Three uprights hold the stern roof plate of an underwater vehicle above its middle deck. 36 are needed a year.

- Deck and roof plate are 6061, flat and parallel, 440 mm apart. Both are solid over the upright's ends.
- A foam block stands 45 mm from the upright's axis on one side.
- Roof foam pulls up with 2 kN in all when submerged.
- Two of the three also carry a side guard, fixed 345 mm above the deck. Allow for a sideways knock of 5 kN there.
- Sea water to 2,000 m, and drained on deck after each dive. The frame is welded and painted.

The knock on the guard sets the section; the foam's pull is small. I take square 6061 tube, 80 × 80 × 8 mm, which leaves 5 mm to the foam block and gives the guard a flat face. Treated as a cantilever, the post sees 5,000 × 345 / 44,300 = 39 MPa, well under the 110 or so of welded 6061.

It is sawn square to 440 mm and welded at both ends, which closes it. Sealed, it would fail: 20 MPa on a flat wall 64 mm wide and 8 mm thick bends it with some 640 MPa. So a 9 mm hole, 30 mm from the top, and a half-round notch of 10 mm radius, cut into the foot in the middle of the same wall, let the sea in. On deck the notch drains the post while the hole lets air in. A second hole, 30 mm from the foot, would drain it only down to its own edge: 25 mm of sea water, some 0.1 L, would stay. The weld to the deck stops on either side of the notch and leaves it open. This wall stands square to the guard's face, so the notch lies where the knock hardly bends the post, and the 39 MPa stands.

CAD program (build123d, mm):

```python
"""Stern post."""

from build123d import *

UP = (0, 0, 1)
AFT = (-1, 0, 0)
TOP = (Align.CENTER, Align.CENTER, Align.MAX)
CUT = Mode.SUBTRACT


def spot(x, y, z, way=UP):
    return Location(Plane((x, y, z), z_dir=way))


MID_Z = 1070
STERN_ROOF_Z = 1525
DECK_T = 15
MID_TOP = MID_Z + DECK_T
BEAM = 80
BEAM_WALL = 8
FLOOD_D, FLOOD_AT = 9, 30  # holes that let closed sections fill and drain
DRAIN_D = 20  # half-round notch that drains the foot at the deck; the weld stops on either side of it


def drill(spots, d, depth):
    with Locations(*spots):
        Cylinder(d / 2, depth, align=TOP, mode=CUT)


def flood_holes(width, wall, *heights):
    drill([spot(-width / 2, 0, z, AFT) for z in heights], FLOOD_D, wall + 1)


width = BEAM
height = BEAM
wall = BEAM_WALL
length = STERN_ROOF_Z - MID_TOP
closed = True

with BuildPart() as part:
    with BuildSketch():
        RectangleRounded(width, height, 2 * wall)
        RectangleRounded(width - 2 * wall, height - 2 * wall, wall, mode=CUT)
    extrude(amount=length)
    if closed:
        flood_holes(width, wall, length - FLOOD_AT)
        drill([spot(-width / 2, 0, 0, AFT)], DRAIN_D, wall + 1)

result = part.part
```
